A powered lift needs a firm end to its downward travel.

- The part carries a bought rubber buffer, 20 mm across and 20 mm high, with an M6 stud 10 mm long.
- Datum: top face of the 12 mm steel plate it stands on. The plate has one M6 thread right through; nothing may stick out underneath.
- The carriage's underside must meet the buffer 127 mm above the datum.
- Load: 2 kN straight down, from the drive's 1.5 kN peak and the carriage's weight.
- Dry, inside a closed column.
- 100 a year.

The buffer takes 20 of the 127 mm, which leaves a pillar 107 mm long. It is turned from 18 mm drawn aluminium bar, whose outside needs no cut.

The load must go through the shoulder and not the thread. The M6 stud is 10 mm long, so it stays inside the 12 mm plate, and a 4.6 mm relief under the shoulder lets the pillar screw down flat. The ring that bears on the plate is 254 - 28 = 226 mm², so 2 kN gives 9 MPa. As a column free at its top, the pillar has a slenderness of 214 / 4.5 = 48, too stout for Euler's formula: its 77 kN would mean 301 MPa, and 6061-T6 yields at 240. Johnson's formula gives 192 MPa, or about 49 kN, which is 24 times the load.

The top is tapped M6 with 13 mm of full thread, more than the buffer's 10 mm stud, so the rubber seats before the stud bottoms. A 0.4 mm chamfer finishes the top edge.

CAD program (CadQuery, mm):

```python
"""Stop pillar."""

import cadquery as cq

PITCH = {2: 0.4, 2.5: 0.45, 3: 0.5, 4: 0.7, 5: 0.8, 6: 1, 8: 1.25, 10: 1.5, 12: 1.75, 16: 2}
LEAD_IN = 0.4
ARM_HIGH, LIFT_RANGE = 455, (-32, 310)  # height of the carriage's middle over the floor when stowed, and its travel down and up from there
PLATE = 12
SADDLE_HIGH = 168
DRIVE_FOOT = 200
BUFFER = 20
DRIVE_TOP = DRIVE_FOOT + PLATE


def turned(profile):
    """A round piece about Z, from the (diameter, z) corners of its half section."""
    return (
        cq.Workplane("XZ")
        .polyline([(d / 2, z) for d, z in profile])
        .close()
        .revolve(360, (0, 0, 0), (0, 1, 0))
    )


def tapped(top, size, thread):
    """A blind tapped hole down from the top, drilled three pitches deeper than its thread."""
    core = size - PITCH[size]
    depth = thread + 3 * PITCH[size]
    return turned([
        (0, top + 0.5),
        (size, top + 0.5),
        (size, top - thread),
        (core, top - thread),
        (core, top - depth),
        (0, top - depth - 0.3 * core),
    ])


def pillar_profile(outside, long, stud):
    """Stands on z = 0, with an M6 stud below."""
    return [(0, -stud), (4.6, -stud), (6, 0.7 - stud), (6, -2), (4.6, -2), (4.6, 0), (outside, 0), (outside, long - LEAD_IN), (outside - 2 * LEAD_IN, long), (0, long)]


def pillar(outside, long, size):
    return turned(pillar_profile(outside, long, 10)).cut(tapped(long, size, 13))


# outside, length, thread at the top
result = pillar(18, ARM_HIGH + LIFT_RANGE[0] - SADDLE_HIGH / 2 - BUFFER - DRIVE_TOP, 6)
```
